Please draw the connector panel for the back of a mains-powered bench balance. Datum: outer face y = 0, rear positive; x = 0 on the centreline, right as seen from the front; z = 0 on the base's bosses.

- Bosses: M3 at (±69, −11.5).
- The panel closes the housing's opening, x ±67, up to z 57. Housing ribs at x ±72, above z 55, end at y −3 and can back it.
- Mains inlet with switch, centre (36, 34): snaps into 47.5 × 27.5, long side level, in 2 mm thickness.
- 9-pin D-sub, centre (−6, 34): upright, fitted from outside, body 10.8 × 19, M3 screws 25 apart.
- Fan, 40 mm square, inside, centre (−42, 34): M3 holes on a 32 mm square. It draws in room air; fingers must stay out.

A mains plug goes in with up to 50 N. Anything metal here needs its own earth lead. Dusty rooms, 10–30 °C; 3,000 a year.

The inlet's snaps settle the thickness at 2 mm. I chose 5052-H32 aluminium, laser cut and folded once: it bends to a 2 mm inner radius without cracking, and the cut-outs need no tooling.

The foot lies on the bosses and the upright is 152 wide and 61 high. It laps the housing's opening by 9 mm at each side and 4 at the top.

A 50 N push on the plug acts 33 mm above the foot, which two screws hold near its ends, so the upright would tip inward. The housing's ribs stand 1 mm inside it and limit the movement.

The D-sub's opening is 11.6 × 19.8, 0.4 mm clear of its body all round. One upright slot, 3.2 wide, takes both its screws.

The fan breathes through six slots, 3.6 mm high with 2.4 mm bars, so no finger reaches the rotor. A separate 3.4 mm hole in the foot takes the earth lead, apart from the fixing screws.

CAD program (FreeCAD, mm):

```python
"""Rear panel. The brief's y = 0 (outer face) is y = 220.5 here, and its z = 0 (top of the bosses) is z = 19; x is the same."""

import math
import FreeCAD as App
import Part
from FreeCAD import Vector

CLEAR = 3.4


def both(*spots):
    return [(side * x, y) for x, y in spots for side in (-1, 1)]


WELL_BOSS_Z = 19
PANEL_Y = 220.5
PANEL_T = 2
PANEL_HALF = 76
PANEL_TOP = 80
PANEL_SCREWS = both((69, 209))
INLET_X, SERIAL_X, FAN_X, PORT_Z, FAN_PITCH, SERIAL_PITCH = 36, -6, -42, 53, 32, 25
FAN_SCREWS = [(FAN_X + a * FAN_PITCH / 2, PORT_Z + b * FAN_PITCH / 2) for a in (-1, 1) for b in (-1, 1)]
PANEL_EARTH = (52, 209)


def bores(spots, d, z0, z1):
    return [Part.makeCylinder(d / 2, z1 - z0, Vector(x, y, z0)) for x, y in spots]


def folded(y0, y1, z0, z1, width, t, r):
    """Sheet t thick, along the bottom from y0 and up at y1, bent to the inner radius r."""
    x = -width / 2
    yc, zc = y1 - t - r, z0 + t + r  # centre of the bend

    def on_bend(radius, degrees):
        a = math.radians(degrees)
        return Vector(x, yc + radius * math.cos(a), zc + radius * math.sin(a))

    outer = [on_bend(r + t, a) for a in (-90, -45, 0)]
    inner = [on_bend(r, a) for a in (0, -45, -90)]
    foot_out, foot_in = Vector(x, y0, z0), Vector(x, y0, z0 + t)
    top_out, top_in = Vector(x, y1, z1), Vector(x, y1 - t, z1)
    edges = [
        Part.LineSegment(foot_out, outer[0]),
        Part.Arc(*outer),
        Part.LineSegment(outer[2], top_out),
        Part.LineSegment(top_out, top_in),
        Part.LineSegment(top_in, inner[0]),
        Part.Arc(*inner),
        Part.LineSegment(inner[2], foot_in),
        Part.LineSegment(foot_in, foot_out),
    ]
    profile = Part.Face(Part.Wire([e.toShape() for e in edges]))
    return profile.extrude(Vector(width, 0, 0))


def rounded_opening(x, z, width, height, r):
    """Rectangular opening through the panel, centred at x, z."""
    box = Part.makeBox(width, PANEL_T, height, Vector(x - width / 2, PANEL_Y - PANEL_T, z - height / 2))
    return box.makeFillet(r, [e for e in box.Edges if e.BoundBox.YLength > PANEL_T / 2])


def slot(x0, z0, x1, z1, width):
    """Slot through the panel between two end centres."""
    a, b = Vector(x0, PANEL_Y, z0), Vector(x1, PANEL_Y, z1)
    along = (b - a).normalize() * (width / 2)
    side = along.cross(Vector(0, 1, 0))
    edges = [
        Part.LineSegment(a + side, b + side),
        Part.Arc(b + side, b + along, b - side),
        Part.LineSegment(b - side, a - side),
        Part.Arc(a - side, a - along, a + side),
    ]
    profile = Part.Face(Part.Wire([e.toShape() for e in edges]))
    return profile.extrude(Vector(0, -PANEL_T, 0))


t = PANEL_T
panel = folded(PANEL_Y - 18, PANEL_Y, WELL_BOSS_Z, PANEL_TOP, 2 * PANEL_HALF, t, t)
cuts = bores([*PANEL_SCREWS, PANEL_EARTH], CLEAR, WELL_BOSS_Z, WELL_BOSS_Z + t)

cuts.append(rounded_opening(INLET_X, PORT_Z, 47.5, 27.5, 2))  # IEC 60320 C14 inlet with fuse and switch

# D-sub 9, fitted from outside
serial = rounded_opening(SERIAL_X, PORT_Z, 11.6, 19.8, 2)
serial_screws = slot(SERIAL_X, PORT_Z - SERIAL_PITCH / 2, SERIAL_X, PORT_Z + SERIAL_PITCH / 2, 3.2)
cuts.append(serial.fuse(serial_screws).removeSplitter())

for z in range(-15, 16, 6):
    reach = (round(2 * math.sqrt(18**2 - z**2)) - 3.6) / 2
    cuts.append(slot(FAN_X - reach, PORT_Z + z, FAN_X + reach, PORT_Z + z, 3.6))
for x, z in FAN_SCREWS:
    cuts.append(Part.makeCylinder(CLEAR / 2, t, Vector(x, PANEL_Y, z), Vector(0, -1, 0)))

result = panel.cut(cuts).removeSplitter()
Part.show(result)
```
